Two upright air cylinders swing open the hinged frame that holds a photomask. Each needs a link between its rod, which moves straight, and a pin on the frame, which moves in an arc.

Datum: the rod's shoulder, on the rod's axis, frame shut.

- Rod: 10 mm, with an M6 stud 8 mm long above the shoulder.
- Pin: hardened steel, 6 mm, lying crosswise, its axis 20.5 mm above the shoulder. It starts 2 mm in front of the rod's axis and ends 6.7 mm behind it as the rod rises 23.8 mm.
- The rod must take no side load from the arc.
- Pin and rod must move together both ways, because switches on the cylinders report the frame's position.
- Room: a pocket from 12 mm in front to 17 mm behind the axis, and 6 mm to each side.
- Force: 157 N upward.
- 25 openings an hour beside the mask, so wear dust is unwelcome.
- 24 a year.

A closed slot meets the second demand on the motion, but the first only in part. The pin can run fore and aft in it, so the arc puts no side thrust on the rod beyond friction, yet it is held above and below, so the rod follows the frame both ways. But the push wanders off the rod's axis with the pin: at 6.7 mm it tips the rod with up to 157 × 6.7 = 1050 N·mm, which presses the rod sideways in its guide. Friction tips it the same way as the frame opens: at a coefficient of 0.2 it is 31 N, and at full stroke it acts some 46 mm above the cylinder, which adds 1450 N·mm. Before the yoke is made, the cylinder must be one whose rod guide is rated for 2.5 N·m at full stroke.

The slot is 6.1 mm high for the 6 mm pin and 17 mm long. The pin travels 8.7 mm in it and has about 1 mm to spare at each end. Because that travel lies mostly behind the rod, the block does too: 10 mm in front of the axis and 15 mm behind. This leaves 4 mm of metal at each end of the slot and 2 mm of air to the pocket. A thickness of 10 mm leaves 1 mm on each side.

The M6 thread is 10 mm deep for the 8 mm stud, so the yoke seats on the shoulder.

Load is slight. The round pin touches the slot's flat face along a line 10 mm long, where the Hertz pressure is √(157 / 10 × 115 000 / (π × 3)) = 440 N/mm², well below the yield strength of some 1400 N/mm² at 50 HRC. Wear decides the material: 420 stainless, milled, then hardened to 50 HRC and passivated.

The part in build123d (millimetres):

```python
"""Lift yoke."""

from collections import namedtuple
from build123d import *

UP = (0, 0, 1)
RIGHT = (1, 0, 0)
BACK = (0, 1, 0)
HERE = Location()
TO_RIGHT = Rot(0, 0, 90) * Rot(90, 0, 0)
OVER = Rot(180, 0, 0)
Guide = namedtuple("Guide", "width height pitch m seat top gap car_w car_l along across deep")


def pm(half, middle=0):
    return middle - half, middle + half


def mid(span):
    return (span[0] + span[1]) / 2


def size(span):
    return span[1] - span[0]


def oblong(us, vs, radius=0):
    return [(us[0], vs[0], radius), (us[1], vs[0], radius), (us[1], vs[1], radius), (us[0], vs[1], radius)]


PITCH = {2.5: 0.45, 3: 0.5, 4: 0.7, 5: 0.8, 6: 1, 8: 1.25, 10: 1.5, 12: 1.75, 16: 2}
GUIDE_12 = Guide(12, 8, 25, 3, 3.5, 13, 3, 27, 34.7, 15, 20, 3.5)
MASK_POST_L = 103
MASK_BEAM_T = 15
MASK_BEAM_TOP = MASK_POST_L + MASK_BEAM_T
MASK_SLIDE_Z = MASK_BEAM_TOP + GUIDE_12.top
MASK_SLIDE_T = 24
TURNTABLE_GAP = 1
TURNTABLE_Z = MASK_SLIDE_Z + MASK_SLIDE_T + TURNTABLE_GAP
FRAME_Z = 170
FRAME_T = 17
PIVOT_Z = FRAME_Z + FRAME_T / 2
LIFT_PIN_D = 6
ROD_END = 2
ROD_STUD = 8
LIFT_YOKE_T = 10
LIFT_YOKE_Y = (-10, 15)
LIFT_YOKE_H = 28
YOKE_SLOT_Y = (-6, 11)
HANGING = (Align.CENTER, Align.CENTER, Align.MAX)
CUT = Mode.SUBTRACT


def outline(corners):
    """A sketch through corners (u, v); a third number rounds that corner."""
    with BuildSketch(mode=Mode.PRIVATE) as sketch:
        Polygon(*[corner[:2] for corner in corners], align=None)
        for u, v, radius in (corner for corner in corners if len(corner) == 3 and corner[2]):
            fillet(sketch.vertices().sort_by_distance((u, v, 0))[0], radius)
    return sketch.sketch


def prism(axis, span, corners, mode=Mode.ADD, at=HERE):
    """Extrudes an outline over span along x, y or z; its corners give the other two coordinates."""
    plane, way = {"x": (Plane.YZ, RIGHT), "y": (Plane.XZ, BACK), "z": (Plane.XY, UP)}[axis]
    start, end = (at * Pos(Vector(way) * level) for level in span)
    run = end.position - start.position
    extrude(start * plane.location * outline(corners), run.length, run.normalized(), mode=mode)


def block(xs, ys, zs, radius=0, mode=Mode.ADD, at=HERE):
    prism("z", zs, oblong(xs, ys, radius), mode, at)


def slots(places, length, width, zs):
    with BuildSketch(mode=Mode.PRIVATE) as sketch:
        SlotOverall(length, width)
    for place in places:
        extrude(place * Pos(0, 0, zs[0]) * sketch.sketch, size(zs), mode=CUT)


def drill(places, d, depth):
    with Locations(*places):
        Cylinder(d / 2, depth, align=HANGING, mode=CUT)


def tapping_drill(m, pitch=None):
    return round(m - (pitch or PITCH[m]) + 0.01, 1)


def tap(places, m, depth, pitch=None):
    """Blind threads; the tapping drill goes three pitches deeper."""
    drill(places, m, depth)
    drill(places, tapping_drill(m, pitch), depth + 3 * (pitch or PITCH[m]))


with BuildPart() as yoke:
    block(pm(LIFT_YOKE_T / 2), LIFT_YOKE_Y, (0, LIFT_YOKE_H))
    slots([Pos(0, mid(YOKE_SLOT_Y), PIVOT_Z - TURNTABLE_Z - ROD_END) * TO_RIGHT], size(YOKE_SLOT_Y), LIFT_PIN_D + 0.1, pm(LIFT_YOKE_T / 2))
    tap([OVER], 6, ROD_STUD + 2)

result = yoke.part
```
